Eight bars fill the 22 mm between a press ram and the upper shoe of a stamping die, and this one lies under the ram's left T-slot, which runs from front to back. The mild steel shoe is 680 mm deep and 50 mm thick; on the slot's line it is open at its front and rear edges, 26 mm wide and 45 mm deep, for the M24 T-bolts that clamp it to the ram, and it has M10 threads, 18 mm deep, at the middle and 245 mm to the front and rear of it. The next bar begins 39 mm to the left of that line. Together the bars pass on up to 1,560 kN at 40 strokes a minute, of which this one should bear twice an even share, 2 × 1,560 / 8 = 390 kN, and nothing may stand proud toward the ram; make one this year.

This bar passes on the press force and also fills the gap beside the T-bolts, so that tightening them can't bend the shoe. It therefore runs the full 680 mm and has the shoe's own slots at both ends, 26 mm wide and 45 mm deep.

Its sides lie 30 and 28 mm from the slot's line, which leaves 17 and 15 mm of steel beside the bolt slots. The ram's T-slot, 28 mm wide for M24 bolts, lies open above the bolt slots and screw heads, so only 16 and 14 mm beside it bear, about 20,300 mm²: 390,000 / 20,300 = 19 N/mm², so S235 is ample. It is milled, then ground to 22 mm together with the other bars, because a higher one would take more than its share.

Three M10 screws along the middle hold it to the shoe. Their counterbores are 12 mm deep, which sinks the heads 2 mm below the ram's face and leaves 10 mm under them.

The model, in build123d:

```python
"""Left clamp bar."""

import functools
import math
from build123d import *

SHOE_W = 680
CORNER = 6
CLAMP_SLOT = 26
CLAMP_SLOT_DEPTH = 45
UPPER_PARALLEL_H = 22
LEFT_CLAMP_BAR = (-30, 28)
UPPER_PARALLEL_SCREW_Y = (-245, 0, 245)


def rectangle(x0, x1, y0, y1):
    return [(x0, y0), (x1, y0), (x1, y1), (x0, y1)]


def rows(xs, y):
    return [(x, side * y) for x in xs for side in (-1, 1)]


ROW_Y = 207
KEY_HOLES, KEY_HOLE_D = rows([0], ROW_Y), 11  # only in bars without bolt slots, to let a hex key through
METRIC = {4: (0.7, 4.5, 7, 3, 8), 5: (0.8, 5.5, 8.5, 4, 10), 6: (1, 6.6, 10, 5, 11), 8: (1.25, 9, 13, 6, 15),
          10: (1.5, 11, 16, 8, 18), 12: (1.75, 13.5, 18, 10, 20), 20: (2.5, 22, 30, 17, 33)}
SINK = 2  # heads lie so far under the face
BASE = (Align.CENTER, Align.CENTER, Align.MIN)


@functools.cache
def rounded(corners, radius, grow):
    with BuildSketch(mode=Mode.PRIVATE) as sketch:
        turning = sum(a[0] * b[1] - a[1] * b[0] for a, b in zip(corners, corners[1:] + corners[:1]))
        Polygon(*[c[:2] for c in corners[::1 if turning > 0 else -1]], align=None)
        radii = [(*c, radius)[2] for c in corners]
        for r in sorted(set(radii) - {0}):
            fillet([sketch.vertices().sort_by_distance((*c[:2], 0))[0] for c, own in zip(corners, radii) if own == r], r)
        if grow:
            offset(amount=grow)
    return sketch.sketch


def profile(corners, radius=0, grow=0):
    """The face inside corners (x, y) or (x, y, radius), widened by grow a side."""
    return rounded(tuple(corners), radius, grow)


def bores(places, d, z0, z1):
    if places:
        with Locations(*[(x, y, min(z0, z1)) for x, y in places]):
            Cylinder(d / 2, abs(z1 - z0), align=BASE, mode=Mode.SUBTRACT)


def counterbores(places, m, head_face, far_face, depth=None):
    bores(places, METRIC[m][1], head_face, far_face)
    bores(places, METRIC[m][4], head_face, head_face + math.copysign(depth or m + SINK, far_face - head_face))


def break_corners(part, size=CORNER):
    chamfer(part.edges().filter_by(Axis.Z), size)


def clamp_slots(xs, y, width, depth, height):
    with BuildSketch(mode=Mode.PRIVATE) as sketch:
        with Locations(*rows(xs, y)):
            SlotOverall(2 * depth, width, rotation=90)
    extrude(sketch.sketch, height, mode=Mode.SUBTRACT)


def upper_bar(x0, x1, slotted):
    with BuildPart() as bar:
        extrude(profile(rectangle(x0, x1, -SHOE_W / 2, SHOE_W / 2)), UPPER_PARALLEL_H)
        break_corners(bar)
        if slotted:
            clamp_slots([0], SHOE_W / 2, CLAMP_SLOT, CLAMP_SLOT_DEPTH, UPPER_PARALLEL_H)
        else:
            bores(KEY_HOLES, KEY_HOLE_D, 0, UPPER_PARALLEL_H)
        counterbores([(0, y) for y in UPPER_PARALLEL_SCREW_Y], 10, UPPER_PARALLEL_H, 0)
    return bar.part


result = upper_bar(*LEFT_CLAMP_BAR, slotted=True)
```
